- Drives two facing racks in opposite directions, and so opens and shuts a gripper.
- Datum: lower end of the tooth faces, z up toward the gear motor.
- Racks: module 0.5, 20 degrees, pitch lines 6 mm to each side of the axis, teeth from z = 0 to 6.
- Motor shaft: 6 mm, its end at z = 1.7, with a flat 0.5 mm deep up to z = 9.7. The motor's pilot ends at z = 10.7.
- A fixed cover lies 0.3 mm below z = 0.
- The pinion goes on the shaft first, and must then pass a 15 mm bore.
- Torque 0.6 N m, peak 0.84; about 1.6 when the jaws are levered open by hand.
- Turns 248 degrees and back at 64 rpm, 2 million times, in grease.
- 1,200 a year.

A pitch radius of 6 mm at module 0.5 means 24 teeth, enough to avoid undercut at 20 degrees. The tip circle is 13 mm and passes the 15 mm bore.

The teeth work over the same part-turn all their life, so they need a hard skin on a tough core. 16MnCr5 is turned and hobbed soft, the teeth are case-hardened, and the bore is ground afterwards to run true.

The face is 6 mm wide, like the racks. Above it a hub 10.6 mm across reaches z = 10. It is smaller than the 10.75 mm root circle, so the hob runs out freely.

The bore stops on a shoulder at z = 1.7, which sets the height on the shaft; a 3 mm hole through it lets air out. An M2 set screw at z = 8 bears on the flat. Retaining compound fills the 0.02 mm of play and sees about 4 MPa at 1.6 N m.

The part in build123d (millimetres):

```python
"""Pinion."""

import math
from build123d import *

UP = (Align.CENTER, Align.CENTER, Align.MIN)
DOWN = (Align.CENTER, Align.CENTER, Align.MAX)
EDGE = 0.3  # chamfers at the hub's end and the bore's mouth
MODULE, PINION_TEETH, PRESSURE_ANGLE, BACKLASH = 0.5, 24, 20, 0.04
PITCH_R = MODULE * PINION_TEETH / 2
RACK_PITCH = math.pi * MODULE
FACE_WIDTH = 6
PINION_L, PINION_HUB_D, PINION_PLAY, PINION_VENT = 10, 10.6, 0.02, 3  # the play takes retaining compound
SET_SCREW = 2
SET_SCREW_Z = 8
TONGUE_H = 3.3
DECK_Z = 20
SHAFT_D = 6
SHAFT_L = 15
PINION_SHOULDER = DECK_Z - SHAFT_L - TONGUE_H  # the shaft's end stops on it


def polar(radius, angle):
    return radius * math.cos(math.radians(angle)), radius * math.sin(math.radians(angle))


def radial(radius, angle, z):
    """A plane that looks away from the axis."""
    return Plane((*polar(radius, angle), z), x_dir=(0, 0, 1), z_dir=(*polar(1, angle), 0))


def tooth_flank():
    """Points of one involute flank of the tooth on +x, from the root to the tip."""
    alpha = math.radians(PRESSURE_ANGLE)
    base, root, tip = PITCH_R * math.cos(alpha), PITCH_R - 1.25 * MODULE, PITCH_R + MODULE
    involute = lambda angle: math.tan(angle) - angle
    half = lambda r: (RACK_PITCH / 2 - BACKLASH) / (2 * PITCH_R) + involute(alpha) - involute(math.acos(min(base / r, 1)))
    return [polar(r, -math.degrees(half(r))) for r in (root, *(base + (tip - base) * k / 4 for k in range(5)))]


flank = tooth_flank()
other = [(x, -y) for x, y in flank]
with BuildPart() as pinion:
    with BuildSketch():
        Circle(PITCH_R - 1.25 * MODULE)
        with BuildSketch(mode=Mode.PRIVATE) as tooth:
            with BuildLine():
                Polyline(flank[1], flank[0], (0, 0), other[0], other[1])
                Spline(flank[1:])
                ThreePointArc(flank[-1], (PITCH_R + MODULE, 0), other[-1])
                Spline(other[1:])
            make_face()
        with PolarLocations(0, PINION_TEETH):
            add(tooth.sketch)
    extrude(amount=FACE_WIDTH)
    Cylinder(PINION_HUB_D / 2, PINION_L, align=UP)
    chamfer(pinion.edges().group_by(Axis.Z)[-1], EDGE)
    with Locations((0, 0, PINION_L)):
        CounterSinkHole((SHAFT_D + PINION_PLAY) / 2, SHAFT_D / 2 + EDGE, PINION_L - PINION_SHOULDER, 90)
        Hole(PINION_VENT / 2)
    with Locations(radial(PINION_HUB_D / 2, 0, SET_SCREW_Z)):
        Cylinder(SET_SCREW / 2, PINION_HUB_D / 2, align=DOWN, mode=Mode.SUBTRACT)

result = pinion.part
```
